- Three servo motors heat the closed forearm of a robot. This part passes some of that heat from the forearm's floor to the air. There is no fan, but the arm moves.
- Datum: elbow axis at x = 0, flat underside of the forearm at z = 0.
- Mates with that underside: floor 8 mm thick, M4 threads through it at (−218, ±42) and (−156, ±42).
- Room along the arm: x from −300 to −149, where a rubber stop begins.
- Room below: another arm passes under it at z = −14.
- Load: its own weight and the arm's swings.
- 400 a year, dry indoor air.

Only 14 mm of height is free, so surface has to come from fins, not depth. The section is constant, which suits an extruded 6063 profile sawn to 100 mm.

- It is 100 mm long in the arm's direction and 11 mm deep, which leaves 3 mm above the passing arm and 1 mm to the rubber stop.
- Seven gaps of 4.5 mm, 8 mm deep, add 7 × 2 × 8 × 100 = 11 200 mm² to a footprint of 10 000 mm². That about doubles the surface. A 3 mm base remains over the gaps.
- Solid lands at both ends of the finned part carry the screws. Counterbores sink the heads, so nothing hangs below the fins.
- The front runs out as a wedge.
- Black anodising helps the surface to radiate.

The part in CadQuery (millimetres):

```python
"""Heat sink."""

import cadquery as cq


def both_sides(*points):
    return [(x, side * y) for x, y in points for side in (1, -1)]


CLEAR = {3: 3.4, 4: 4.5, 5: 5.5, 6: 6.6, 8: 9}
COUNTERBORE = {4: (7.938, 4.5), 6: (11.113, 6.5)}  # 5/16 and 7/16 inch end mills
KEEL_H = 11
SINK_FRONT, SINK_WEDGE, SINK_REAR, SINK_HALF, SINK_BASE, FINS, FIN_PITCH, FIN_GAP = -250, -222, -150, 50, 3, 7, 7.5, 4.5
SINK_SCREWS = both_sides((SINK_WEDGE + 4, 42), (SINK_REAR - 6, 42))


def sink_section():
    """As (x, z): a wedge, the fins, and a land for the rear screws."""
    first = SINK_WEDGE + 10
    gaps = [(first + k * FIN_PITCH + dx, z) for k in range(FINS) for dx, z in ((0, -KEEL_H), (0.4, -SINK_BASE), (FIN_GAP - 0.4, -SINK_BASE), (FIN_GAP, -KEEL_H))]
    return [(SINK_REAR, 0), (SINK_FRONT, 0), (SINK_FRONT, -2), (SINK_WEDGE, -KEEL_H), *gaps, (SINK_REAR, -KEEL_H)]


underside = cq.Plane(origin=(0, 0, -KEEL_H), xDir=(1, 0, 0), normal=(0, 0, -1))

sink = (
    cq.Workplane("XZ")
    .polyline(sink_section())
    .close()
    .extrude(SINK_HALF, both=True)
    .copyWorkplane(cq.Workplane(underside))
    .pushPoints(SINK_SCREWS)
    .cboreHole(CLEAR[4], *COUNTERBORE[4])
)

result = sink
```
